A ship's crane lifts a seabed vehicle at a single point, and this part is that point.

- Load: 4.1 t with a full hopper; design for a factor of 2, which is 80 kN, straight up.
- It mates with a 12 t shackle: pin 35 mm, jaw 52 mm.
- Two ring cheeks, 100 mm across and 12 mm thick, are welded round the hole, one on each face.
- It is welded along the top of a steel box beam, 120 x 120 x 8 mm, over the beam's middle line.
- The beam is 1,130 mm long and is held at its ends; the eye stands halfway along it.
- The shackle must swing over without touching the beam.
- Sea water, with paint for protection.
- One is needed a year.

The weak place is not the hole but the beam under it. Its top wall is only 8 mm thick and is pulled along its middle. With a foot 300 mm long, 80 kN bends that wall to about 320 MPa, against 355, and the beam's own bending comes on top. A foot of 250 mm would pass the yield by the pull alone. So the plate is long at its foot and narrows towards the top.

Even so, a foot of 300 mm misses the factor of 2. At its ends the beam's own bending is 40 kN x 415 mm / 116 cm³ = 143 MPa, a tension along the top wall. On the wall's outer face, close to the beam's two sides, the pull presses the steel together crosswise at 320 MPa, and the two combine to about 410 MPa. The wall so begins to yield at about 69 kN, a factor of 1.7. The foot is therefore 440 mm long. The pull then bends the wall to 320 x 300 / 440 = 218 MPa, and the beam's own bending at the foot's ends is 40 kN x 345 mm / 116 cm³ = 119 MPa. The two combine to about 300 MPa, so the wall begins to yield only at about 95 kN, a factor of 2.4. The last 90 mm at each end are at most 52 mm high, so that the shackle can still lie level above them.

It is 20 mm thick. With its cheeks it fills 44 mm of the 52 mm jaw, so the shackle stays central. The hole is 37 mm and sits 85 mm above the beam, which gives the shackle room to swing.

Bearing in the hole is 80 kN / (35 x 44) = 52 MPa. The 46 mm of plate above the hole shears at 43 MPa, even without the cheeks.

A single laser-cut piece of S355 welds directly to the beam. The upper corners have 60 mm radii, so that a slack sling doesn't catch.

The model, in CadQuery:

```python
"""Lifting eye."""

import cadquery as cq

LIFT_EYE_T = 20
LIFT_EYE_Z = 85
LIFT_HOLE = 37

# The long foot spreads the pull along the beam's top wall; its ends stay low, under the shackle
corners = [(-220, 0), (220, 0), (220, 20), (130, 50), (55, 150), (-55, 150), (-130, 50), (-220, 20)]

result = (
    cq.Workplane("XY")
    .polyline(corners)
    .close()
    .extrude(LIFT_EYE_T)
    .edges("|Z")
    .filter(lambda e: abs(e.Center().y - 50) < 0.1)
    .fillet(30)
    .edges("|Z")
    .filter(lambda e: abs(e.Center().y - 150) < 0.1)
    .fillet(60)
    .faces(">Z")
    .workplane(origin=(0, LIFT_EYE_Z, 0))
    .hole(LIFT_HOLE)
)
```
